Inside a robot's column, a four-pole terminal block that joins earth and button leads needs a firm seat behind a window in a 20 mm thick aluminium upright. Measured from the block's centre, the window is 70 mm wide and runs from 121.5 mm below to 93.5 mm above; its top 50 mm must stay open for a motor cable, and two side walls stand 50 mm to the left and right. The upright has counterbored holes for M6 screws at 43 mm to each side and 22.5 mm up and down, from which the screws emerge by 9 mm, the block is held by two M3 screws 50 mm apart that emerge by 6 mm, the place is dry, the only load is a hand on a screwdriver, and 25 are needed a year.

The block sits behind an opening, so this part is a bridge across it. I mill it from 6061-T6 as a flat plate, 99 x 65 x 10 mm. The 99 mm width leaves 0.5 mm at each side wall and reaches the upright's screws, which lie 8 mm outside the window's edges.

The plate ends 32.5 mm above the block's centre. That leaves 61 mm of open window above it for the motor cable.

All six holes are threaded straight through: four M6 and two M3. At 10 mm thick the plate takes the full 9 mm of each M6 screw, one and a half diameters, so no nuts have to be held inside the column. The corners have a 3 mm radius. The plate is anodised, with the threads masked.

The model, in build123d:

```python
"""Terminal plate."""

from build123d import *

PLATE_T = 20  # thickness of the upright
UPRIGHT_X = 80
GUSSET_X = UPRIGHT_X + PLATE_T
TERMINAL_W, TERMINAL_H, TERMINAL_T, TERMINAL_Z = 99, 65, 10, 206.5
FRONT = (-1, 0, 0)
REAR = (1, 0, 0)
FAR = (0, 1, 0)


def pairs(y, *heights):
    """(y, z) on a cross face, left and right at each height."""
    return [(side * y, z) for z in heights for side in (-1, 1)]


TERMINAL_SCREWS = pairs(43, TERMINAL_Z - 22.5, TERMINAL_Z + 22.5)
BLOCK_SCREWS = pairs(25, TERMINAL_Z)
TERMINAL_AT = (GUSSET_X, 0, TERMINAL_Z)


def on(way, level, points, origin=(0, 0, 0)):
    """Places on the face that looks along way; points hold the other two coordinates."""
    k = [abs(c) for c in way].index(1)
    across = REAR if k else FAR
    return [Plane(Vector(*p[:k], level, *p[k:]) - Vector(origin), across, way).location for p in points]


def hole(places, *steps):
    """Cuts a round hole, given as (diameter, depth) from its mouth inward."""
    outline = [(0, 0, 0), *[(d / 2, 0, -depth) for d, depth in steps]]
    if steps[-1][0]:
        outline.append((0, 0, -steps[-1][1]))
    with Locations(*places):
        add(Solid.revolve(Face(Wire.make_polygon(outline)), 360, Axis.Z), mode=Mode.SUBTRACT)


def drill(places, d, depth):
    hole(places, (d, 0), (d, depth))


with BuildPart() as plate:
    with BuildSketch(Plane.YZ):
        RectangleRounded(TERMINAL_W, TERMINAL_H, 3)
    extrude(amount=TERMINAL_T)
    drill(on(FRONT, GUSSET_X, TERMINAL_SCREWS, TERMINAL_AT), 6, TERMINAL_T)
    drill(on(FRONT, GUSSET_X, BLOCK_SCREWS, TERMINAL_AT), 3, TERMINAL_T)

result = plate.part
```
